Background: a robot's turret is turned by a pinion, and a resolver beside it reports the angle. This gear sits on the resolver's shaft and is driven by the pinion. Heights are from the pinion's lower face.

- Pinion: module 2.5, 40 teeth, 20° pressure angle, 30 mm wide, hardened steel.
- The pinion turns 180° in all, at about 90°/s.
- The resolver must stay within one turn over that range, yet turn further than the pinion, for a finer reading.
- The resolver's axis may be set 75 to 90 mm from the pinion's, and can be adjusted to close the backlash.
- Resolver shaft: 8 mm, ending at height 28 mm, with a flat 3.5 mm from its axis over the last 10 mm.
- The resolver's body reaches up to height 3.3 mm.
- Load: only the resolver's drag.
- 50 a year.

The reading must never repeat within the turret's half turn. With 24 teeth the resolver turns 180° × 40/24 = 300°, inside one revolution and 1.67 times finer than the turret's own angle. The centre distance becomes 2.5 × (40 + 24)/2 = 80 mm.

There is almost no load, so the choice of metal is about easy cutting and quiet running against hardened steel: free-machining brass, turned and hobbed. A toothed width of 12 mm is ample. It starts at height 6 mm, clear of the resolver's body, and lies wholly within the pinion's width.

A 20 mm hub stands 10 mm above the teeth, level with the shaft's flat. An M4 set screw through it bears on that flat, so the gear cannot creep round and falsify the angle.

The part in build123d (millimetres):

```python
"""Resolver gear. z = 0 is the underside of its teeth, 6 mm above the pinion's lower face."""

import math
from build123d import *

POINT = math.tan(math.radians(20)) / 2  # height of a drill's point for each mm of its diameter
MODULE = 2.5
GEAR_TEETH = 24
BACKLASH = 0.05
GEAR_W = 12


def polar(radius, angle):
    return radius * math.cos(math.radians(angle)), radius * math.sin(math.radians(angle))


UP = (0, 0, 1)
AHEAD = (1, 0, 0)


def on(point, way=UP, x=None):
    """A place at point whose z looks along way."""
    return Plane(origin=point, z_dir=way, x_dir=x or (UP if abs(way[0]) > 1e-9 else AHEAD)).location


def radial(radius, angle, z):
    return Rot(0, 0, angle) * on((radius, 0, z), AHEAD)


ON_FLOOR = (Align.CENTER, Align.CENTER, Align.MIN)


def outline(corners, plane=Plane.XY):
    """A sketch through corners (x, y) or (x, y, radius)."""
    with BuildSketch(plane) as sketch:
        Polygon(*[c[:2] for c in corners], align=None)
        for x, y, radius in (c for c in corners if len(c) > 2):
            fillet(sketch.vertices().sort_by_distance((x, y, 0))[0], radius)
    return sketch.sketch


def half_section(*corners):
    """The section of a round piece through corners (diameter, z) or (diameter, z, chamfer)."""
    points = [Vector(c[0] / 2, c[1]) for c in corners]
    path = []
    for k, (corner, point) in enumerate(zip(corners, points)):
        beside = (points[k - 1], points[(k + 1) % len(points)])
        path += [point + (p - point).normalized() * corner[2] for p in beside] if len(corner) > 2 else [point]
    return outline([(p.X, p.Y) for p in path], Plane.XZ)


def sink(places, *corners):
    """Cuts a round form at each place."""
    with BuildPart() as cutter:
        revolve(half_section(*corners), Axis.Z)
    with Locations(*places):
        add(cutter.part, mode=Mode.SUBTRACT)


def holes(places, d, depth):
    sink(places, (0, 0), (d, 0), (d, -depth), (0, -depth - POINT * d))


def gear_outline(teeth):
    """Involute teeth at 20 degrees, the first along x."""
    pitch = MODULE * teeth / 2
    base, root, tip = pitch * math.cos(math.radians(20)), pitch - 1.25 * MODULE, pitch + MODULE
    roll = lambda r: math.degrees(math.tan(a := math.acos(min(base / r, 1))) - a)
    half = lambda r: 90 / teeth - math.degrees(BACKLASH / 2 / pitch) + roll(pitch) - roll(r)
    start = max(base, root)
    radii = [start + (tip - start) * f for f in (0, 0.15, 0.4, 0.7, 1)]
    with BuildSketch() as sketch:
        with BuildLine():
            for mid in (360 * k / teeth for k in range(teeth)):
                for side in (-1, 1):
                    Spline(*[polar(r, mid + side * half(r)) for r in radii])
                    if root < base:
                        Line(polar(root, mid + side * half(root)), polar(base, mid + side * half(base)))
                ThreePointArc(*[polar(tip, mid + side * half(tip)) for side in (-1, 0, 1)])
                ThreePointArc(polar(root, mid + half(root)), polar(root, mid + 180 / teeth), polar(root, mid + 360 / teeth - half(root)))
        make_face()
    return sketch.sketch


with BuildPart() as part:
    extrude(gear_outline(GEAR_TEETH), GEAR_W)
    Cylinder(10, GEAR_W + 10, align=ON_FLOOR)
    Hole(4)
    holes([radial(10, 0, GEAR_W + 5)], 4, 8)

result = part.part
```
